A large 3D printer's gantry runs on two long guides. This member carries one of them between two corner posts. Heights are from its top, lengths from its ends.
- Posts: 60 x 60, with 1864 mm between their faces.
- Guide: 40 wide, on top along the inner edge. Tie plates hold it to the inner face with M5 screws 15 and 45 down, at four places along the length.
- Outer face: corner plates with M5 screws 15 and 45 down, 60 and 90 from each end. Window screws use the same two rows.
- Middle post: reaches up to 60 below the top at mid-length. Its end has two M8 threads, 15 either side of the middle and 15 from the outer face.
- Underside: bearing holders with M5 screws 15 from the inner face, 22 and 78 from each end.
- Load: 200 N, moving along the guide.
- 80 a year.

Nearly every neighbour wants M5 threads in rows 15 and 45 mm from an edge. A 60 x 60 profile with 8 mm slots on a 30 mm grid has a slot on each of those lines. Tapped strips slide in, and the beam needs no threads of its own. It is 6063-T6, sawn to 1864 mm, drilled in a jig and anodised black.

The middle post is the awkward joint, because its screws point up into the beam. Their M8 button heads slide along the underside's slot, where no key could reach them from outside. Two upright holes of 6.8 mm, 15 mm either side of the middle, let a 5 mm key down onto them. The post halves the free span to about 900 mm. Four more 6.8 mm holes cross the beam horizontally at mid-length. No neighbour uses them, so they can be left out.

The part in CadQuery (millimetres):

```python
"""Top beam. It lies along Z from one end, with its section centred on the origin; +X is the outer face, and Y is upright."""

import cadquery as cq

# 30 mm profile with 8 mm slots
GRID = 30
MOUTH = 8.2
LIP = 2.2
WIDE = 16.5
KNEE = 5.2
FLOOR = 9
CORE = 6.8
WEB = 2.2

FRAME_X = 992
POST = 2 * GRID
OUTER_SLOT = GRID / 2
INNER_X = FRAME_X - POST
length = 2 * INNER_X


def slot_corners():
    """A T-slot as (across, depth under the face)."""
    half = [
        (MOUTH / 2, -1),
        (MOUTH / 2, LIP),
        (WIDE / 2, LIP),
        (WIDE / 2, KNEE),
        (WIDE / 2 - FLOOR + KNEE, FLOOR),
    ]
    return half + [(-a, d) for a, d in half[::-1]]


def profile():
    """A slotted profile of 2 by 2 cells, with a core hole in each cell and hollows between them."""
    h = POST / 2
    body = (
        cq.Workplane("XY")
        .rect(POST, POST)
        .extrude(length)
        .edges("|Z")
        .fillet(LIP)
    )

    # two slots in each side
    slots = (
        cq.Workplane("XY")
        .polyline([(a - GRID / 2, h - d) for a, d in slot_corners()])
        .close()
        .polyline([(a + GRID / 2, h - d) for a, d in slot_corners()])
        .close()
        .extrude(length)
    )
    for angle in (0, 90, 180, 270):
        body = body.cut(slots.rotate((0, 0, 0), (0, 0, 1), angle))

    # crossed hollows in the middle
    neck, room, knee = GRID / 2 - WIDE / 2 - WEB, FLOOR, KNEE + 0.45 * WEB
    arm = [
        (room, h - knee - room + neck),
        (neck, h - knee),
        (neck, h - WEB),
        (-neck, h - WEB),
        (-neck, h - knee),
        (-room, h - knee - room + neck),
    ]
    hollow = (
        cq.Workplane("XY")
        .polyline(arm + [(-a, -b) for a, b in arm])
        .close()
        .extrude(length)
    )
    body = body.cut(hollow).cut(hollow.rotate((0, 0, 0), (0, 0, 1), 90))

    cores = (
        cq.Workplane("XY")
        .rarray(GRID, GRID, 2, 2)
        .circle(CORE / 2)
        .extrude(length)
    )
    return body.cut(cores)


# access to the middle post screws
middle_post_holes = (
    cq.Workplane("XZ", origin=(OUTER_SLOT, 0, INNER_X))
    .pushPoints([(0, -GRID / 2), (0, GRID / 2)])
    .circle(CORE / 2)
    .extrude(POST, both=True)
)

# across the beam, over the middle post
cross_holes = (
    cq.Workplane("YZ", origin=(0, 0, INNER_X))
    .rarray(GRID, GRID, 2, 2)
    .circle(CORE / 2)
    .extrude(POST, both=True)
)

result = profile().cut(middle_post_holes).cut(cross_holes)
```
